- Links a contactor's front coil terminal to the coil behind it: 380 V, 0.02 A held, 0.18 A closing.
- Datum, in mm: screw axis at the wire face; x toward the side wall, y toward the wire entry, z forward.
- Screw: M3.5 x 0.6, 0.8 Nm, clamping two wires of 1 to 4 mm². Wire pull: 60 N along +y.
- Housing supports: a boss at z -2.1 with a 3.7 hole for the screw's end; a post at z -1 with a 2.2 stud at x -0.8, y -13.7.
- Duct from z -6 to -26: x 3.5 to 5.3, y ±1.4, including a 0.2 insulating sleeve.
- Coil clip, entered blind as the housings close: sprung jaws 1.8 apart across y, x 3.1 to 5.1, z -30 to -32.4. Floor at z -33.7.
- A mirrored strip lies beyond the plane y -19.2; keep 5.5 of air between them.
- Indoor cabinet; 300,000 a year.

The strip has to hold a screw terminal at the front and plug into a clip 30 mm behind it. One piece does both, so the clip is the only joint made as the housings close. It is stamped and bent from 1 mm brass in a progressive die, then tinned.

- **Thread:** 1 mm of plate gives only 1.7 turns. An extruded collar adds 1.1 mm and makes it 3.5; its end rests on the boss.
- **Tail:** it reaches back to the stud, which keeps the plate from turning: 0.8 Nm / 13.7 mm = 58 N. It ends at y -16, which leaves 6.4 mm of air to the other strip.
- **Leg:** the clip sets its 1.8 mm width, since 0.18 A / 1.8 mm² is only 0.1 A/mm². The last 1.2 mm tapers to 0.6 mm to find the jaws, and 2 mm of full width stays between them.
- **Bend:** a 1 mm notch on each side of the leg reaches past the start of the bend, so the plate's edge does not tear.

The part in CadQuery (millimetres):

```python
"""Upper coil strip."""

import cadquery as cq

WALL = 1.5
FIT = 0.1
FLANGE_Z = 32
DECK_Z = FLANGE_Z + WALL
SCREW_D = 3.5
COLLAR_H = 1.1
AUX_PITCH = 10.5
AUX_Z = 67.2
COIL_X = AUX_PITCH * 1.5
AUX_T = 1
LEG_X, LEG_W, LEG_R, LEG_Z, LEG_POINT, RELIEF_X = 19.8, 1.8, 0.8, DECK_Z + 0.5, (0.6, 1.2), 3.1
COIL_PLATE, TAIL_W, TAIL_L, TAIL_STUD = (8.4, 6.6), 6.8, 13.7, 2.2
TAIL_X, TAIL_END = (TAIL_W - COIL_PLATE[0]) / 2, TAIL_L + 2.3


def tapped_collar(body, thickness):
    """An extruded collar under a terminal plate whose top is at z = 0."""
    collar = (
        cq.Workplane("XY", origin=(0, 0, -thickness - COLLAR_H))
        .circle((SCREW_D + thickness) / 2)
        .extrude(COLLAR_H)
    )
    return body.union(collar).copyWorkplane(cq.Workplane("XY")).hole(SCREW_D)


leg, foot = LEG_X - COIL_X, LEG_Z - AUX_Z

plate = cq.Workplane("XY").rect(*COIL_PLATE).extrude(-AUX_T)
tail = (
    cq.Workplane("XY", origin=(TAIL_X, 0, 0))
    .moveTo(0, -TAIL_END / 2)
    .rect(TAIL_W, TAIL_END)
    .moveTo(0, -TAIL_L)
    .circle((TAIL_STUD + FIT) / 2)
    .extrude(-AUX_T)
)
relief = (
    cq.Workplane("XY")
    .moveTo((RELIEF_X + COIL_PLATE[0]) / 2, 0)
    .rect(COIL_PLATE[0] - RELIEF_X, LEG_W + 2 * AUX_T)
    .extrude(-AUX_T)
)
bent_leg = (
    cq.Workplane("XZ")
    .moveTo(0, 0)
    .lineTo(0, -AUX_T)
    .lineTo(leg - LEG_R, -AUX_T)
    .tangentArcPoint((leg, -AUX_T - LEG_R), relative=False)
    .lineTo(leg, foot)
    .lineTo(leg + AUX_T, foot)
    .lineTo(leg + AUX_T, -LEG_R - AUX_T)
    .tangentArcPoint((leg - LEG_R, 0), relative=False)
    .close()
    .extrude(LEG_W / 2, both=True)
)
point = (
    cq.Workplane("YZ", origin=(leg, 0, 0))
    .polyline([(LEG_POINT[0] / 2, foot), (LEG_W / 2, foot), (LEG_W / 2, foot + LEG_POINT[1])])
    .close()
    .extrude(AUX_T)
)

strip = plate.union(tail).cut(relief).union(bent_leg).cut(point).cut(point.mirror("XZ"))
strip = tapped_collar(strip, AUX_T)

result = strip
```
